We need the inboard side plate of a tracked robot, welded to its steel hull. Datum: the ground midway between the axles, y rearward, z up; angles run from rearward towards up.

- Drive bearing housing: 47.98 mm spigot at (225, 105), with M6 screws on a 63 mm circle at 20, 140 and 260 degrees.
- Gearmotor: M6 screws on a 94 mm circle, same centre, at 110, 230 and 350 degrees.
- Idler axle, M12: slides from y -235 to -189 at z 105.
- Its tension block, welded inboard: (-154, 105). It stands 22.2 mm out from the plate, 15.9 high and 22 long, with the screw lengthwise through its middle.
- Roller axles, M12: (±75, 57).
- Two dowel posts, 10.98 mm: (±90, 134).
- Hull tabs, 1.9 x 20 mm: (±111.05, 132).

The belt's inner faces lie at z 22 and 188 and, with the idler right back, y -272. The drive seat carries 0.8 kN, the idler axle 0.6 kN and the block 0.65 kN. Keep mud from the electronics inboard between y -112 and 112. 1,200 a year.

The plate is a flat profile with many holes, so I laser-cut it from 3.04 mm S355, which welds to the hull. The idler axle presses on it with 600 / (12 x 3.04) = 16 MPa. The tension block asks more: its screw pushes 11.1 + 1.5 = 12.6 mm from the plate's mid-thickness, and bends it with 650 x 12.6 = 8,190 N mm. Even if a strip only 30 mm high carries that, it sees 8,190 / (30 x 3.04² / 6) = 177 MPa, half of the steel's 355 MPa yield, so the thickness is enough.

A cut edge is not a bearing fit. The 48 mm housing seat and the two 11 mm post holes are therefore finished on the mill in one set-up, which ties the shaft's line to the posts. The axles and screws get plain clearance holes, 12.5 and 6.6 mm.

The idler slot is 58 mm long for 46 mm of travel. The front edge stops at y -260, 12 mm short of the belt when the idler is right back. The tab slots have 0.25 mm of play, so the hull sets the plate's position before welding.

Between y -112 and 112 there is no window, only holes that fitted parts fill. The one window, 40 x 44 mm, lies further back.

The part in CadQuery (millimetres):

```python
"""Inner plate."""

import cadquery as cq

SHEET, PLATE = 1.9, 3.04  # 14 and 11 gauge
CLEAR = {3: 3.2, 4: 4.5, 5: 5.5, 6: 6.6, 8: 9, 12: 12.5}  # clearance holes by screw size
TRACK_PITCH = 60
TRACK_PITCHES = 24
BELT_T = 7
BAR_H = 15
TEETH = 9
WHEEL_R = 83
ROLLER_R = 35
WHEELBASE = (TRACK_PITCHES - TEETH) * TRACK_PITCH / 2
AXLE_Y, AXLE_Z = WHEELBASE / 2, WHEEL_R + BELT_T + BAR_H
ROLLER_YS, ROLLER_Z = (-75, 75), ROLLER_R + BELT_T + BAR_H
PLATE_LOW, PLATE_HIGH, PLATE_CORNER = 38, 152, 20
PLATE_OUTLINE = [(-260, 82), (-110, PLATE_LOW), (125, PLATE_LOW), (258, 60), (290, AXLE_Z), (255, 160), (190, 160), (165, PLATE_HIGH), (-125, PLATE_HIGH), (-260, 128)]
WINDOW_CORNER = 12
INNER_WINDOWS = [(148, 98, 40, 44)]  # beside the battery the plate is closed against the track's mud
TAB_Z, TAB_W, TAB_PLAY = 132, 20, 0.25  # tabs on the hull's walls set the inner plates parallel
POST_YS, POST_Z = (-90, 90), 134
POST_PILOT = 11  # the posts' ends dowel the two plates together, in reamed holes
TENSION = (-10, 36)  # travel of the idler: right back it gives 72 of slack, and the lugs need 50 to pass its rim
AXLE_D = 12
SPIGOT_HOLE = 48
HOUSING_PCD = 63
HOUSING_BOLTS = 3
MOTOR_CLOCK = 40
FEET = 3
FOOT_PCD = 94
HOUSING_CLOCK = MOTOR_CLOCK + 30  # the housing's nuts lie between the feet
HULL_Y = 112


def side_plate(windows, foot_hole):
    """Drawn flat: x is the chassis' y, y its z."""
    plate = cq.Workplane("XY").polyline(PLATE_OUTLINE).close().extrude(PLATE).edges("|Z").fillet(PLATE_CORNER)
    motor_holes = (
        cq.Workplane("XY", origin=(AXLE_Y, AXLE_Z, 0))
        .circle(SPIGOT_HOLE / 2)
        .polarArray(HOUSING_PCD / 2, 90 - HOUSING_CLOCK, 360, HOUSING_BOLTS)
        .circle(CLEAR[6] / 2)
        .polarArray(FOOT_PCD / 2, 270 - MOTOR_CLOCK, 360, FEET)
        .circle(foot_hole / 2)
        .extrude(PLATE)
    )
    other_holes = (
        cq.Workplane("XY")
        .pushPoints([(sum(TENSION) / 2 - AXLE_Y, AXLE_Z)])
        .slot2D(TENSION[1] - TENSION[0] + AXLE_D, CLEAR[12])
        .pushPoints([(y, ROLLER_Z) for y in ROLLER_YS])
        .circle(CLEAR[12] / 2)
        .pushPoints([(y, POST_Z) for y in POST_YS])
        .circle(POST_PILOT / 2)
        .extrude(PLATE)
    )
    plate = plate.cut(motor_holes).cut(other_holes)
    for y, z, length, high in windows:
        window = (
            cq.Workplane("XY", origin=(y, z, 0))
            .rect(length, high)
            .extrude(PLATE)
            .edges("|Z")
            .fillet(WINDOW_CORNER)
        )
        plate = plate.cut(window)
    return plate


blank = side_plate(INNER_WINDOWS, CLEAR[6])
tab_slots = (
    cq.Workplane("XY", origin=(0, TAB_Z, 0))
    .rarray(2 * HULL_Y - SHEET, 1, 2, 1)
    .rect(SHEET + TAB_PLAY, TAB_W + TAB_PLAY)
    .extrude(PLATE)
)

result = blank.cut(tab_slots)
```
